The body links the last two axes of a robot arm. Its datum is where they cross: it swings about y and points along x.

At y = 30 a reducer's output, 50 mm across, drives it through eight M4 threads on a 36 mm circle and a 4 mm pin at x = 20. From y = −32 to −25 sits a ball bearing of 65 mm outside diameter. The fork's hubs face it out to 43 mm radius; their cast faces lean by the draft, from y = ±34.5 at top and bottom to ±33.4 at mid-height. A 3 mm gauge hole on top of the fork's hub, at x = 0 and y = −38, marks the joint's zero and needs its mate here.

A motor 40 mm square, 52 across its corners, lies along x from 75 back to −26. Its leads leave toward −y at x = 16.5 and x = −16.5. Its mounting plate, 80 mm across with a 58 mm spigot, bears at x = 77 with eight M4 screws on a 71 mm circle. Peak torques are 39 N m about y and 70 N m about the forearm. Every kilogram here loads the whole arm; 200 yearly.

Low mass and a deep motor pocket point to a hollow A356 casting. One sand core makes the pocket, and three sides are then milled.

The hub is 41 mm in radius and 64 mm wide. It clears each fork hub by 1.4 mm at mid-height, and by 2.5 mm at top and bottom. Ahead of it the body necks to 31.5 mm radius, and it widens to 40 mm only beyond the fork's hubs. The pocket is 44 mm square with rounded corners, where the neck's wall is about 4 mm.

A 61 mm opening inside the bearing seat leads the motor's leads out. It also lets the eight reducer screws be driven from inside before the motor goes in. With some 4 kN preload each, they hold 0.15 × 8 × 4,000 × 0.018 = 86 N m by friction, against 39.

The 58 mm pilot is bored 9 mm deep, past the motor's flange, so that the flange's corners have 3 mm to a machined wall and never come near the rough cast one.

The model, in build123d:

```python
"""Wrist body."""

import math
from functools import cache
from typing import NamedTuple
from build123d import *

WAY = {"+X": (1, 0, 0), "-X": (-1, 0, 0), "+Y": (0, 1, 0), "-Y": (0, -1, 0), "+Z": (0, 0, 1), "-Z": (0, 0, -1)}
PITCH = {3: 0.5, 4: 0.7, 5: 0.8, 6: 1.0, 8: 1.25, 10: 1.5, 12: 1.75, 16: 2.0}
CLEAR = {3: 3.4, 4: 4.5, 5: 5.5, 6: 6.6, 8: 9, 10: 11, 12: 13.5, 16: 17.5}
PRESS = 0.02  # off a seat, or on a shank, that is pressed
STOCK = 3  # on cast faces that are machined
DRAFT = 1.5
CENTRE = [(0, 0)]


class Holes(NamedTuple):
    """Like holes. kind: drill, spot (flat bottom), ream or tap (blind, depth is what fits), ream through or tap through."""
    way: str
    level: float
    at: list
    d: float
    depth: float
    kind: str = "drill"
    fine: float = 0

    @property
    def pitch(self):
        return self.fine or PITCH[self.d]

    @property
    def drilled(self):
        return self.depth + (3 * self.pitch if self.kind == "tap" else 0)

    def only(self, k):
        return self._replace(at=[self.at[k]])

    def frames(self, lift=0):
        return [on(self.way, self.level, p) * Pos(0, 0, lift) for p in self.at]

    def rooms(self):
        r, steps = self.d / 2, [(self.d / 2, -self.depth)]
        if self.kind == "tap":
            steps += [(r - self.pitch / 2, -self.depth), (r - self.pitch / 2, -self.drilled)]
        room = spun([(0, 0), (r, 0), *steps, (0, -self.drilled)])
        return [room.moved(f) for f in self.frames()]


class Seat(NamedTuple):
    """A round, flat-bottomed bore with a lead-in chamfer."""
    way: str
    level: float
    d: float
    depth: float
    lead: float = 0.5
    at: tuple = (0, 0)

    def rooms(self):
        r = self.d / 2
        mouth = [(r + self.lead, 0), (r, -self.lead)] if self.lead else [(r, 0)]
        return [spun([(0, 0), *mouth, (r, -self.depth), (0, -self.depth)]).moved(on(self.way, self.level, self.at))]


class Pin(NamedTuple):
    """A dowel, fast in one piece. It stands `out` of it, and slides into the next."""
    d: int
    length: int
    out: float

    @property
    def size(self):
        return f"ISO2338 {self.d}x{self.length}"

    def fast(self, way, level, at):
        return Holes(way, level, at, self.d, self.length - self.out + 1, "ream")

    def free(self, way, level, at):
        return Holes(way, level, at, self.d, self.out + 1, "ream")


def witness(way, level, at, depth=4):
    """One of two holes that line up across a joint at its zero, where a two-pin gauge masters it"""
    return Holes(way, level, [at], 3, depth, "ream")


def sign(way):
    return -1 if way[0] == "-" else 1


def polar(r, angle, centre=(0, 0)):
    return centre[0] + r * math.cos(math.radians(angle)), centre[1] + r * math.sin(math.radians(angle))


def circle_of(count, d, first=0, centre=(0, 0)):
    return [polar(d / 2, first + 360 * k / count, centre) for k in range(count)]


def oblong(u0, u1, v0, v1, r=0):
    return [(u0, v0, r), (u1, v0, r), (u1, v1, r), (u0, v1, r)]


def across(axis, level=0):
    """The sketch plane square to an axis."""
    return {"X": Plane.YZ.offset(level), "Y": Plane.XZ.offset(-level), "Z": Plane.XY.offset(level)}[axis[-1]]


def on(way, level=0, at=(0, 0)):
    """A frame on a face, with z out of it."""
    return Location(Plane(across(way, level).from_local_coords(tuple(at)), x_dir=WAY["+Y" if "X" in way else "+X"], z_dir=WAY[way]))


class Motor(NamedTuple):
    """An AC servo motor. Its flange is z = 0, the shaft points to -z, the plugs to +y."""
    frame: float
    corner: float  # across the clipped corners
    pilot: float
    bolts: float
    screw: int
    flange: float
    stator: float  # where stator, brake and encoder end
    brake: float
    length: float
    cap: float
    shaft: float
    reach: float
    key: tuple  # width, and its top from the axis
    plug: tuple  # place along z, width, height
    grams: int
    tapped: bool = False
    draw: tuple = ()  # the tap in the shaft's end: size and depth
    mate: float = 0  # how far the leads' round plugs stand out of their sockets

    @property
    def holes(self):
        return Holes("+Z", self.flange, circle_of(4, self.bolts, 45), self.screw if self.tapped else CLEAR[self.screw], self.flange)

    @property
    def draw_tap(self):
        return Holes("-Z", -self.reach, CENTRE, *self.draw)

    @property
    def signal_at(self):
        return 0, self.cap / 2 + self.plug[2], (self.brake + self.length) / 2


class Wave(NamedTuple):
    """A strain wave reducer. The flange's input side is z = 0, the output lies toward -z."""
    flange: float
    thick: float
    bolts: float
    count: int
    screw: int
    back: tuple  # diameter, length
    nose: tuple
    out: tuple
    out_bolts: float
    out_count: int
    out_screw: int
    race: float
    hub: float
    grams: int
    pin: Pin
    pin_at: tuple
    balls: tuple = ()  # where a belt drives it, the input has ball bearings: bore, outside, width

    @property
    def balls_at(self):
        """Where the bearing that locates the input starts, under the case's back."""
        return self.back[1] - 1 - self.balls[2]

    @property
    def face(self):
        return self.thick + self.nose[1] + 0.5 + self.out[1]

    @property
    def case_at(self):
        return circle_of(self.count, self.bolts, 180 / self.count)

    @property
    def out_at(self):
        return circle_of(self.out_count, self.out_bolts, 180 / self.out_count)


PIN_4 = Pin(4, 10, 4)
M40 = Motor(40, 52, 30, 46, 3, 5, 50, 82, 101, 36, 8, 25, (3, 5.2), (58.5, 10, 5), 560, True, (3, 8))
SW5 = Wave(76, 6, 69, 8, 3, (58, 3), (62, 5.5), (50, 8), 36, 8, 4, 52, 11, 650, PIN_4, (20, 0), (12, 24, 6))  # with two 6901
SW6 = Wave(79, 8, 71, 8, 4, (56, 2), (63, 4.5), (60, 7), 51, 6, 4, 48, 18, 680, PIN_4, polar(25.5, 60))
BEARING_J5 = (50, 65, 7)
HUB_R, HUB_HALF = 41, 32  # the hub's radius and half width
J5_SEAT = 44
J5_FACE = J5_SEAT + SW5.thick - SW5.face
THROAT_R, WRIST_R, WRIST_END = 31.5, 40, 77
J6_MOTOR = 75
J6_SPIGOT = 58
WRIST_ROOM = oblong(-22, 22, -22, 22, 9)
LEAD_WAY = oblong(-26.5, -10, -7, 7, 3)  # along the pocket, for the motor's leads
WRIST_SIDES = [Seat(way, sign(way) * (HUB_HALF + 6), 2 * HUB_R + 4, 6, 0) for way in ("+Y", "-Y")]
WRIST_J5_PILOT = Seat("+Y", HUB_HALF, SW5.out[0], HUB_HALF - J5_FACE)
WRIST_J5_SINKS = Holes("-Y", 16, SW5.out_at, 7.5, 10.2, "spot")
WRIST_J5_BOLTS = Holes("-Y", 26.2, SW5.out_at, CLEAR[4], J5_FACE - 26.2)
WRIST_BEARING = Seat("-Y", -HUB_HALF, BEARING_J5[1] - PRESS, BEARING_J5[2])
WRIST_OPENING = Seat("-Y", BEARING_J5[2] - HUB_HALF, 61, 8, 0)
WRIST_PIN = Holes("+Y", J5_FACE, [SW5.pin_at], SW5.pin.d, J5_FACE - WRIST_ROOM[2][1], "ream through")
WRIST_ZERO = witness("+Z", HUB_R, (0, 5 - HUB_HALF))
WRIST_FRONT = Seat("+X", WRIST_END + 6, 2 * WRIST_R + 6, 6, 0)
WRIST_PILOT = Seat("+X", WRIST_END, J6_SPIGOT, WRIST_END - J6_MOTOR + M40.flange + 2)  # bored on past the corners of the motor's flange
WRIST_TAPS = Holes("+X", WRIST_END, SW6.case_at, 4, 11, "tap")


def bends(corners):
    """Each corner as (where its round starts, its middle, where it ends); a sharp one is a single point."""
    out = []
    for before, corner, after in zip(corners[-1:] + corners[:-1], corners, corners[1:] + corners[:1]):
        p, r = Vector(corner[:2]), corner[2] if len(corner) > 2 else 0
        if not r:
            out.append((p,))
            continue
        a, b = (Vector(before[:2]) - p).normalized(), (Vector(after[:2]) - p).normalized()
        half = math.radians(a.get_angle(b)) / 2
        out.append((p + a * r / math.tan(half), p + (a + b).normalized() * (r / math.sin(half) - r), p + b * r / math.tan(half)))
    return out


def outline(corners):
    """A face through corners (u, v) or (u, v, radius)."""
    runs, edges = bends(corners), []
    for run, after in zip(runs, runs[1:] + runs[:1]):
        if len(run) == 3:
            edges.append(Edge.make_three_point_arc(*run))
        if (run[-1] - after[0]).length > 1e-4:
            edges.append(Edge.make_line(run[-1], after[0]))
    return Face(Wire(edges))


def spun(profile):
    return Solid.revolve(outline(profile).moved(Location(Plane.XZ)), 360, Axis.Z)


def prism(face, axis, start, end, taper=0, mode=Mode.ADD):
    """Extrudes a face along an axis, from one level to another."""
    way = Vector(WAY["+" + axis[-1]]) * math.copysign(1, end - start)
    placed = face.moved(Location(across(axis, start)))
    extrude(placed if placed.normal_at().dot(way) > 0 else -placed, abs(end - start), taper=taper, mode=mode)


def turn(profile, axis="Z", at=(0, 0), mode=Mode.ADD):
    """Revolves a profile of (radius, level) or (radius, level, round)."""
    along, radial = Vector(WAY["+" + axis[-1]]), Vector(WAY["-Y" if "X" in axis else "-X"])
    origin = across(axis).from_local_coords(tuple(at))
    revolve(outline(profile).moved(Location(Plane(origin, radial, radial.cross(along)))), Axis(origin, along), mode=mode)


def lying(profile, axis, pull, at=(0, 0)):
    """A round body that lies in the parting; its ends get stock that leans from there by the draft."""
    r, low, high = max(p[0] for p in profile), min(p[1] for p in profile), max(p[1] for p in profile)
    ends = {low: low - lean(r) - 1, high: high + lean(r) + 1}
    wedge = [(ends[low] + 1, 0), (low + lean(r), 2 * r), (high - lean(r), 2 * r), (ends[high] - 1, 0), (high - lean(r), -2 * r), (low + lean(r), -2 * r)]
    with BuildPart() as body:
        turn([(radius, ends.get(level, level), *more) for radius, level, *more in profile], axis, at)
        block([p[::1 if axis < pull else -1] for p in wedge], -2000, 2000, "XYZ".replace(axis, "").replace(pull, ""), Mode.INTERSECT)
    add(body.part)


def block(corners, start, end, axis="Z", mode=Mode.ADD):
    prism(outline(corners), axis, start, end, mode=mode)


def machine(*features):
    """Cuts holes, seats, grooves and pockets."""
    add([room for feature in features for room in feature.rooms()], mode=Mode.SUBTRACT)


def lean(height):
    return height * math.tan(math.radians(DRAFT))


@cache
def wrist_body_cast():
    """As cast, with its stock; the parting is z = 0."""
    side, end = HUB_HALF + 2, WRIST_END + STOCK
    with BuildPart() as body:
        lying([(0, -side), (HUB_R, -side), (HUB_R, side), (0, side)], "Y", "Z")
        lying([(0, 0), (THROAT_R, 0), (THROAT_R, 44, 3), (WRIST_R, 53, 5), (WRIST_R, end), (0, end)], "X", "Z")
        fillet(body.edges(Select.NEW), 2)
    return body.part


@cache
def wrist_core():
    with BuildPart() as core:
        block(WRIST_ROOM, -28, 60, "X")
        turn([(0, 50), (23, 50), (26.5, 56, 4), (26.5, WRIST_END + 30), (0, WRIST_END + 31)], "X")
        block(LEAD_WAY, -28, 60, "X")
        side = WRIST_OPENING.d / 2 - STOCK
        turn([(0, -60), (side, -59.5), (side, WRIST_OPENING.level + WRIST_OPENING.depth - STOCK), (0, WRIST_OPENING.level + WRIST_OPENING.depth - STOCK)], "Y")
    return core.part


with BuildPart() as wrist:
    add(wrist_body_cast())
    add(wrist_core(), mode=Mode.SUBTRACT)
    machine(*WRIST_SIDES, WRIST_J5_PILOT, WRIST_BEARING, WRIST_OPENING, WRIST_J5_SINKS, WRIST_J5_BOLTS, WRIST_FRONT, WRIST_PILOT, WRIST_TAPS, WRIST_PIN, WRIST_ZERO)

result = wrist.part
```
